- Cover and hand-hold for the controls on a lifting arm's forearm. The operator guides the load by it with up to 60 N.
- It sits on a 2 mm backing plate, 90 mm wide and 200 mm high, which reaches up behind the gauge. Datum: midway across the plate, 88 mm above its lower edge; x towards the guiding hand's fingers, y up the forearm.
- Two M5 screws pass to the forearm at (−4, 50) and (−4, −74).
- On the front: a pressure regulator with a 36 mm neck, its body 46 mm across and 36 mm deep behind the panel, under a 92 mm dial.
- Three 12 mm fittings: a gauge to be read from above, a release button, and a run button held while guiding.
- Air lines enter from above and leave below.
- Dust and knocks. 150 a year.

150 a year will not pay for a mould, and the shape has openings on five sides. It is printed in PA12 powder, which needs no tool and is tough enough for knocks. The back is open, so loose powder falls out and the fittings go in.

The regulator sets the depth: 36 mm of body behind a 3 mm wall fits in 46 mm and leaves 7 mm. Width and height are 90 x 176 mm.

Two 14 mm pillars carry the screws. Their heads sink to 6 mm above the back, so the screws clamp solid plastic and not the thin front. The hand's pull still comes through the front and down the pillars, whose walls are 2 mm beside the sunk holes. All 60 N sideways on one pillar, 40 mm above its screw's seat, make 2,400 N mm, or 12 MPa; PA12 bears some 45. Both lie more than 60 mm from the regulator's axis, clear of the dial, and can be undone with it in place.

The run button is in the side wall under the fingers. The release button sits on a cut-off lower corner, away from them. The gauge is on the top end, and 15 mm holes at both ends take grommets for the lines.

The part in OpenSCAD (millimetres):

```openscad
// Control housing.

$fn = 96;

CONTROL_W = 90;
CONTROL_H = 176;
CONTROL_DEPTH = 46;
CONTROL_WALL = 3;
CONTROL_SCREWS = [[-4, 50], [-4, -74]];
DIAL_Y = -13;
REGULATOR_NECK = 36;
RUN_BUTTON_Y = 28;  // in the side wall at +x, under the fingers of the guiding hand
GROMMET_HOLE = 15;
TOP_FILLET = 2;
eps = 0.01;

module control_outline(inset = 0) {
    w = CONTROL_W / 2 - inset;
    h = CONTROL_H / 2 - inset;
    corner = 6 - inset;
    offset(r = corner) offset(delta = -corner)
        polygon([
            [-w, -h],
            [w - 34 + 0.6 * inset, -h],
            [w, -h + 46 - 0.6 * inset],
            [w, h],
            [-w, h]
        ]);
}

// The full block, with its top edge rounded.
module body() {
    steps = $fn / 4;
    hull()
        for (i = [0 : steps]) {
            a = 90 * i / steps;
            linear_extrude(height = CONTROL_DEPTH - TOP_FILLET * (1 - sin(a)))
                offset(delta = -TOP_FILLET * (1 - cos(a)))
                    control_outline();
        }
}

// A hole through a side wall, centred on its outer face.
module wall_hole(point, turn, d) {
    translate(point) rotate(turn)
        cylinder(d = d, h = 2 * (CONTROL_WALL + 1), center = true);
}

module screw_hole() {
    translate([0, 0, -eps])
        cylinder(d = 5.6, h = CONTROL_DEPTH + 2 * eps);
    translate([0, 0, 6])
        cylinder(d = 10, h = CONTROL_DEPTH - 6 + eps);
}

difference() {
    union() {
        difference() {
            body();
            translate([0, 0, -eps])
                linear_extrude(height = CONTROL_DEPTH - CONTROL_WALL + eps)
                    control_outline(CONTROL_WALL);
        }
        for (p = CONTROL_SCREWS)
            translate(p) cylinder(r = 7, h = CONTROL_DEPTH - 1);
    }

    for (p = CONTROL_SCREWS)
        translate(p) screw_hole();

    // dial
    translate([0, DIAL_Y, CONTROL_DEPTH])
        cylinder(d = REGULATOR_NECK + 0.6, h = 12, center = true);

    // gauge, button in the slanted wall, run button
    wall_hole([8, CONTROL_H / 2, CONTROL_DEPTH / 2 + 3], [-90, 0, 0], 12.6);
    wall_hole([CONTROL_W / 2 - 17, 23 - CONTROL_H / 2, CONTROL_DEPTH / 2],
              [0, 90, atan2(-34, 46)], 12.6);
    wall_hole([CONTROL_W / 2, RUN_BUTTON_Y, CONTROL_DEPTH / 2], [0, 90, 0], 12.6);

    // line holes
    for (way = [-1, 1])
        wall_hole([-29, way * CONTROL_H / 2, 13], [-90, 0, 0], GROMMET_HOLE);
}
```
